Every pivot end on the outside of our juice press needs a cover that keeps the joint from sliding apart. There are six per press, so 120,000 a year, all alike.

The pins have an 11.9 mm body that ends in a square shoulder, with a ductile steel stub of 8.5 mm beyond it. The cap sits against that shoulder. Behind it lies either a lever eye bored 12 mm or a bush 14 mm across outside; the cap has to overlap both well. The shoulder leaves 0.3 mm between cap and joint, and the parts may rub on the cap's inner face as they turn.

None of the pressing force comes this way, only the sideways push of the joint. The caps are in plain sight, close to hands, and they stand over the juice cup. They are washed often.

A disc 23 mm across and 3 mm thick overlaps the 14 mm bush by 4.5 mm all round. It is flat behind, so it seats squarely on the pin's shoulder and gives the joint a smooth face to rub on.

The ductile stub can be riveted, which leaves no screw to work loose. The hole is 8.7 mm, 0.1 mm clear of the stub all round. It opens outward at 120 degrees to 13.7 mm, so the spread metal fills a cone and needn't stand proud. About 1.6 mm of straight hole remains behind the cone.

The outer edge has a 1.2 mm radius, for hands and cloths.

At 120,000 a year the cap is cold formed from C10C wire: upset, coined with its countersink, then pierced. This soft steel forms well but rusts, so the cap is tumbled and chromed.

The part in CadQuery (millimetres):

```python
"""Cap."""

import cadquery as cq

CAP_D, CAP_T, CAP_SINK, CAP_EDGE = 23, 3, 13.7, 1.2
TENON_D = 8.5
TENON_PLAY = 0.2
SINK_ANGLE = 120

cap = (
    cq.Workplane("XY")
    .circle(CAP_D / 2)
    .extrude(CAP_T)
    .faces(">Z")
    .edges()
    .fillet(CAP_EDGE)
    .faces(">Z")
    .workplane(origin=(0, 0, CAP_T))
    .cskHole(TENON_D + TENON_PLAY, CAP_SINK, SINK_ANGLE)
)

result = cap
```
